The left wall of a 530 mm square furnace cabinet, 578 mm tall, closes a shell whose front and right side are one sheet; that sheet ends on the left face 245 mm forward of the cabinet's axis, and the two become one smooth surface. The right side is located rigidly on the base, so here two steel tabs of 4 × 16 mm with 24 mm wide heads, 255.5 mm left of the axis, 212 mm forward and 200 mm back, must hold the foot down yet be free to shift 1.2 mm each way to meet the base. Two cap brackets sit on top, 253.5 mm left and 184 mm forward and back, adjustable 1.25 mm sideways; a rear cover takes three M4 screws 243 mm left, at 34, 289 and 544 mm above the base, with an M4 earth stud near them, and the yearly number is 60.

What decides this wall is tolerance. The opposite side is fixed, so every error of bending and coating across 530 mm arrives here. The tab slots in the bottom flange are therefore 6.4 × 18.4 mm, which gives the 4 × 16 mm tabs 1.2 mm each way. The 24 mm heads still lap a slot's end by 1.6 mm at full shift, so they go on holding the foot down. Close slots would force the wall or miss the base.

The piece is 1.2 mm DC01 sheet, laser-cut, bent and powder-coated with the front, to which its forward edge is butt-welded and ground flush. Flanges 18 mm wide at top and bottom stiffen the wall and carry the slots. Those for the cap's brackets are 7 × 4.5 mm and let an M4 screw move 1.5 mm each way where 1.25 mm is asked.

A 35 mm return at the back has three 5.4 mm holes for pressed-in nuts, and a 4 mm hole for the earth stud 423 mm above the base.

CAD program (OpenSCAD, mm):

```openscad
// Shell side. The left side, butt-welded to the front and ground flush
// z = 0 at half its height, 289 above the base; x = y = 0 on the cabinet's axis, with the front toward -y

$fn = 96;

HALF = 265;  // half the width and depth
BASE_TOP = 277;
SHELL_TOP = 855;
BASE_T = 1.5;
SKIN_T = 1.2;
SKIN_R = 2;
SEAM = 0.2;  // between sheet edges that are welded
SHELL_FLANGE = 18;
SHELL_RETURN = 35;
SHELL_LAP = 20;
RELIEF = 1.2;
CLEAR_M4 = 4.5;
SLOT_M4 = 7;
CLINCH_HOLE_M4 = 5.4;
SHELL_SCREW_YS = [-212, 200];
TAB_W = 16;
TAB_T = 4;
SPACER_L = 6;
TAB_FLOAT = 1.2;  // each way: the left tabs hang free in their slots, and take up powder and the bends' errors
TAB_X = HALF - BASE_T - SPACER_L - TAB_T / 2;
COVER_Z = (BASE_TOP + SHELL_TOP) / 2;
COVER_SCREW_X = 243;
COVER_SCREW_ZS = [-255, 0, 255];
LUG_Y = 184;
LUG_SCREW_X = 253.5;
SHELL_BOND = [-243, 700];
eps = 0.01;

// Section of a sheet bent square: the outer corner is at the origin, the legs run to -x and -y; SKIN_R is the inside radius.
module sheet_section(across, down) {
    steps = 24;
    centre = [-SKIN_BEND, -SKIN_BEND];
    polygon(concat(
        [[0, -down]],
        [for (i = [0:steps]) centre + SKIN_BEND * [cos(90 * i / steps), sin(90 * i / steps)]],
        [[-across, 0], [-across, -SKIN_T]],
        [for (i = [steps:-1:0]) centre + SKIN_R * [cos(90 * i / steps), sin(90 * i / steps)]],
        [[-SKIN_T, -down]]
    ));
}

// Holes through the return at +y, at places (x, z)
module holes(places, d) {
    for (p = places)
        translate([p[0], HALF, p[1]])
            rotate([90, 0, 0])
                cylinder(d = d, h = 2 * (SKIN_T + eps), center = true);
}

// Slots for the shell's tabs, in the bottom flange at +x
module tab_slots(play) {
    for (y = SHELL_SCREW_YS)
        translate([TAB_X, y, -SHELL_H / 2])
            cube([TAB_T + play, TAB_W + play, 2 * (SKIN_T + eps)], center = true);
}

SHELL_H = SHELL_TOP - BASE_TOP;
SKIN_BEND = SKIN_R + SKIN_T;
FLANGE_END = HALF - SKIN_BEND - RELIEF;

// The upright sheet; its corners stop short of the flanges
module shell_wall(start) {
    translate([HALF, HALF, 0])
        linear_extrude(SHELL_H - 2 * SKIN_BEND, center = true)
            sheet_section(SHELL_RETURN, HALF - start);
}

// The mitred top and bottom flanges of the wall at +x, from y = start to end.
module shell_flanges(start, end) {
    top = SHELL_H / 2;
    for (m = [0, 1])
        mirror([0, 0, m])
            intersection() {
                translate([HALF, end, top])
                    rotate([90, 0, 0])
                        linear_extrude(end - start)
                            sheet_section(SHELL_FLANGE, 2 * SKIN_BEND);
                linear_extrude(top + eps)
                    polygon([[2 * SEAM, 0], [HALF + 2 * SEAM, -HALF], [HALF + 2 * SEAM, HALF]]);
            }
}

// Slots across the top flange at +x, in which the lugs are set to the cap as it is bent and coated
module lug_slots() {
    for (y = [-LUG_Y, LUG_Y])
        translate([LUG_SCREW_X, y, SHELL_H / 2 - SKIN_T - eps])
            linear_extrude(SKIN_T + 2 * eps)
                hull()
                    for (side = [-1, 1])
                        translate([side * (SLOT_M4 - CLEAR_M4) / 2, 0])
                            circle(d = CLEAR_M4);
}

start = SHELL_LAP - HALF;

difference() {
    mirror([1, 0, 0])
        difference() {
            union() {
                shell_wall(start);
                shell_flanges(start, FLANGE_END);
            }
            tab_slots(2 * TAB_FLOAT);
            lug_slots();
            holes([for (z = COVER_SCREW_ZS) [COVER_SCREW_X, z]], CLINCH_HOLE_M4);
        }
    holes([[SHELL_BOND[0], SHELL_BOND[1] - COVER_Z]], 4);
}
```
